At the rear of an outdoor robot two sprung copper contacts meet a 36 V charging post. This part guides both and keeps them apart electrically. Datum is the midpoint between them, on the inner face of the sheet bracket that carries the part. The contacts slide square to that face at 28 mm left and right, on 9.9 mm stems, with 18 mm of stroke. Each has a 15 mm spring that pushes from the part's front with 8 to 33 N, a 12 mm shoulder that ends the stroke there, and an 18 mm washer that pulls up behind. The bracket has 4.5 mm screw holes at 55 mm left and right. Nut bodies begin 69 mm out on each side, and the bracket's lower edge is 14 mm below datum. Rain, road salt and frost reach it; 200 a year.

Sliding and insulating point to the same material: acetal runs dry on the stems, takes up little water and doesn't conduct. At 200 a year the block is milled from strip, with no mould to pay for.

It measures 130 x 24 x 20 mm. The length takes in the screws at 55 mm and stops 4 mm short of the nut bodies. The height gives the 18 mm washers a full seat and stays 2 mm inside the bracket's edge.

Each stem runs in a 10 mm bore, with 0.1 mm of play. The bore is 20 mm long, twice the stem's diameter, so a contact pushed off centre tilts by only 0.1 in 20. The plain front face carries the springs and stops the 12 mm shoulders; the plain back stops the washers. No counterbores are needed.

Two M4 threads, 11 mm deep, take the screws from outside. They are blind, so water can't follow the screws through.

CAD program (FreeCAD, mm):

```python
"""Charge block."""

import FreeCAD as App
import Part
from FreeCAD import Vector

PITCH = {2: 0.4, 2.5: 0.45, 3: 0.5, 4: 0.7, 5: 0.8, 6: 1, 8: 1.25, 12: 1.5, 16: 1.5, 20: 1, 22: 1.5, 35: 1.5}
CHARGE_BLOCK = (130, 24, 20)
CONTACT_Y = 28
CHARGE_SCREW_Y = 55
CONTACT_STEM_D = 10


def drill(part, places, d, depth):
    return part.cut([Part.makeCylinder(d / 2, depth, place - Vector(0, 0, depth)) for place in places])


def tap(part, places, d, depth):
    """A blind thread, with its core hole three pitches deeper."""
    part = drill(part, places, d, depth)
    return drill(part, places, round(d - PITCH[d], 1), depth + 3 * PITCH[d])


def slab(length, width, corner, height):
    box = Part.makeBox(length, width, height, Vector(-length / 2, -width / 2, -height))
    upright = [e for e in box.Edges if abs(e.CenterOfMass.z + height / 2) < 0.01]
    return box.makeFillet(corner, upright)


CHARGE_SCREWS = [Vector(y, 0, 0) for y in (-CHARGE_SCREW_Y, CHARGE_SCREW_Y)]
CONTACTS = [Vector(y, 0, 0) for y in (-CONTACT_Y, CONTACT_Y)]


def make_charge_block():
    part = slab(*CHARGE_BLOCK[:2], 4, CHARGE_BLOCK[2])
    part = drill(part, CONTACTS, CONTACT_STEM_D, CHARGE_BLOCK[2])
    return tap(part, CHARGE_SCREWS, 4, 11)


result = make_charge_block()
Part.show(result)
```
